- Purpose: hold an electric propeller motor on a plywood firewall so that it can be taken off from the front, with no access behind.
- Datum: the motor's axis.
- Motor: threaded base 4 mm thick, four M3 holes in two pairs, 19 mm apart on one axis and 25 mm on the other, open toward the firewall. Its turning bell is 35 mm across and starts 4.5 mm ahead of the base's rear face. Wires and cooling air pass beside the base.
- The shaft end needs an 8 mm hole.
- Firewall: flat, in a round mouth of 52 mm. It can take captive M3 nuts.
- Loads: thrust about 20 N, torque 0.5 N m at peak, and vibration.
- Outdoors, warm from the motor.
- 4,000 a year.

The motor can only be screwed from behind, and the firewall only from the front. A plate between them solves both. It is 6061-T6 aluminium, 3 mm thick, laser cut, then drilled and countersunk for the motor screws. Plastic would creep under warm screws.

A cross leaves room for wires and air between its arms. The arms are 9.5 mm wide and 50.5 mm across the tips, so it drops into the 52 mm mouth. The firewall screws sit 20.5 mm from the axis. That is 3 mm outside the bell, so a 2 mm key reaches them past the motor.

The motor's M3 heads are countersunk 1.7 mm deep and lie flush with the firewall. An M3 × 6 screw then has 3 mm of thread in the 4 mm base.

Strength is ample. Peak torque puts 0.5 / (4 × 0.0205) = 6 N on each outer screw. The inner corners have a 2 mm radius.

The part in build123d (millimetres):

```python
"""Cross mount."""

import math
from build123d import *

M3_HOLE = 3.4
CROSS_T, CROSS_R, CROSS_HUB, CROSS_ARM = 3, 20.5, 22, 9.5
SHAFT_HOLES = (10, 8)
MOTOR_HOLES = (19, 25)
MOTOR_SCREWS = [(MOTOR_HOLES[0] / 2, 0), (-MOTOR_HOLES[0] / 2, 0), (0, MOTOR_HOLES[1] / 2), (0, -MOTOR_HOLES[1] / 2)]
CROSS_SCREWS = [(CROSS_R, 0), (-CROSS_R, 0), (0, CROSS_R), (0, -CROSS_R)]
COUNTERSINK = 6.72  # ISO 10642 M3

with BuildPart() as cross:
    with BuildSketch() as outline:
        Circle(CROSS_HUB / 2)
        with PolarLocations(0, 2, angular_range=180):
            SlotCenterToCenter(2 * CROSS_R, CROSS_ARM)
        fillet([v for v in outline.vertices() if abs(math.hypot(v.X, v.Y) - CROSS_HUB / 2) < 1e-3 and min(abs(v.X), abs(v.Y)) > 1], 2)
        Circle(SHAFT_HOLES[1] / 2, mode=Mode.SUBTRACT)
        with Locations(*CROSS_SCREWS):
            Circle(M3_HOLE / 2, mode=Mode.SUBTRACT)
    extrude(amount=CROSS_T)
    with Locations(*[Pos(x, y) * Rot(X=180) for x, y in MOTOR_SCREWS]):
        CounterSinkHole(M3_HOLE / 2, COUNTERSINK / 2, CROSS_T, 90)

result = cross.part
```
